Wanted: the middle body of a flameproof servo motor, 1,200 a year. It holds the stator, takes its heat to the air and joins two end shields. Datum: front end face, measured backward.

- Shields: spigots 124.92 across and 18 long, one at each end; their seats are 226 apart.
- Stator: 124.18 across, 112 long, front face at 58; it enters from the rear and is held by shrinking.
- Stator key: 3 x 3 x 36, half of it in front of the stator, pushed in from the front; it backs up the fit at 43.5 N m.
- Eight tie screws, up to M8, run the full length at (±38, ±62) and (±62, ±38) from the axis.
- Four M10 mounting screws at (±58.3, ±58.3), heads 16 across, must be reached from behind, alongside the body.
- One flat side for an approval plate, held by two 2.5 mm grooved pins 68 apart.
- A round recess for a seal mark, 17 across and 0.5 deep, in the middle of the opposite side, 206 from the datum.
- Inside pressure 15 bar; room 144 square.

The section is the same from end to end, and eight screws run through all 226 mm of it. That points to an extrusion: the tie holes, 9 mm across, come with the profile, and no deep drilling is left. 6063-T6 extrudes well and conducts heat well.

The outline is 138 across with faces 90 wide. The missing corners are the channels for the mounting screws and their key.

The profile's bore is 121. I bore 125 for 19 mm at each end and 124 from the rear up to 58 mm from the front. That leaves a 1.5 mm shoulder for the stator to seat on. Heated by 130 K, the bore grows about 0.37 mm, twice the 0.18 mm of interference, so the stator drops in. A keyway 3.1 wide through the shoulder takes the key.

Apart from the pin holes, the thinnest wall round the bore, at a corner channel, is 4.9 mm. At 15 bar it sees 1.5 × 62.5 / 4.9 = 19 MPa. The pin holes stop 6.5 deep, short of the bore.

The part in build123d (millimetres):

```python
"""Stator housing.

The origin is on the axis at the front end face, and z runs forward: the body lies at negative z.
HOUSING_Z, STACK_Z, SEAL_MARK_Z and the last number of APPROVAL_PLATE count from the motor's mounting face, 24 further forward.
"""

from build123d import *

FRAME, FRAME_FACE, CHANNEL_R, FRAME_EDGE_R = 138, 90, 9, 1
FRONT_SHIELD_T = 24
HOUSING_L = 226
HOUSING_Z = -FRONT_SHIELD_T
TIE_NEAR, TIE_FAR, TIE_HOLE = 38, 62, 9
LOWER_TIES = [(side * x, -y) for x, y in ((TIE_NEAR, TIE_FAR), (TIE_FAR, TIE_NEAR)) for side in (-1, 1)]
UPPER_TIES = [(x, -y) for x, y in LOWER_TIES]
SEAL_MARK_D, SEAL_MARK_DEPTH, SEAL_MARK_Z = 17, 0.5, -230
SPIGOT_L = 18
LEAD_IN = 0.8
FRAME_SEAT_D = 125
STACK_Z = -82
STATOR_D = 124
EXTRUDED_BORE = 121
NOTCH_W = 3.1
HOUSING_KEYWAY_R = 61.95
APPROVAL_PLATE = (78, 32, -24, -140)
RIVET_PITCH = 68
RIVET_D = 2.5


def outline(points, plane=Plane.XY):
    with BuildSketch(plane) as sketch:
        with BuildLine():
            Polyline(*[p[:2] for p in points], close=True)
        make_face()
        for x, y, radius in (p for p in points if len(p) == 3):
            fillet(sketch.vertices().sort_by_distance((x, y, 0))[0], radius)
    return sketch.sketch


def section(points):
    return outline(points, Plane.XZ)


def inside(profile):
    """All between a profile and the axis."""
    return section([(0, profile[0][1]), *profile, (0, profile[-1][1])])


def bore(diameter, z, way, depth):
    """A seat's profile from its mouth at z, with a lead-in."""
    r = diameter / 2
    return [(r + LEAD_IN, z), (r, z + way * LEAD_IN), (r, z + way * depth)]


def frame_points(grow=0):
    """The square with four corner channels."""
    far, near = FRAME / 2 + grow, FRAME_FACE / 2 + grow
    corner = [(far, near, FRAME_EDGE_R + grow), (near, near, CHANNEL_R - grow), (near, far, FRAME_EDGE_R + grow)]
    return [(c * x - s * y, s * x + c * y, r) for c, s in ((1, 0), (0, 1), (-1, 0), (0, -1)) for x, y, r in corner]


HOUSING_FRONT_BORE = bore(FRAME_SEAT_D, 0, -1, SPIGOT_L + 1)
HOUSING_REAR_BORE = [*bore(FRAME_SEAT_D, -HOUSING_L, 1, SPIGOT_L + 1), (STATOR_D / 2, SPIGOT_L + 3 - HOUSING_L), (STATOR_D / 2, STACK_Z - HOUSING_Z)]
RIVETS = [(APPROVAL_PLATE[2], APPROVAL_PLATE[3] + side * RIVET_PITCH / 2) for side in (-1, 1)]
RIVET_DEPTH = 6.5


def housing_section():
    with BuildSketch() as sketch:
        add(outline(frame_points()))
        Circle(EXTRUDED_BORE / 2, mode=Mode.SUBTRACT)
        with Locations(LOWER_TIES + UPPER_TIES):
            Circle(TIE_HOLE / 2, mode=Mode.SUBTRACT)
    return sketch.sketch


with BuildPart() as housing:
    extrude(housing_section(), amount=HOUSING_L, dir=(0, 0, -1))
    for profile in (HOUSING_FRONT_BORE, HOUSING_REAR_BORE):
        revolve(inside(profile), Axis.Z, mode=Mode.SUBTRACT)
    with BuildSketch():  # keyway through the shoulder that the stator seats on
        Rectangle(HOUSING_KEYWAY_R, NOTCH_W, align=(Align.MIN, Align.CENTER))
    extrude(amount=STACK_Z - HOUSING_Z, mode=Mode.SUBTRACT)
    with Locations(Plane.YZ.offset(FRAME / 2)):
        with Locations([(y, z - HOUSING_Z) for y, z in RIVETS]):
            Hole(RIVET_D / 2, RIVET_DEPTH)
    with BuildSketch(Plane.YZ.offset(-FRAME / 2)):  # shallow round recess
        with Locations((0, SEAL_MARK_Z - HOUSING_Z)):
            Circle(SEAL_MARK_D / 2)
    extrude(amount=SEAL_MARK_DEPTH, mode=Mode.SUBTRACT)

result = housing.part
```
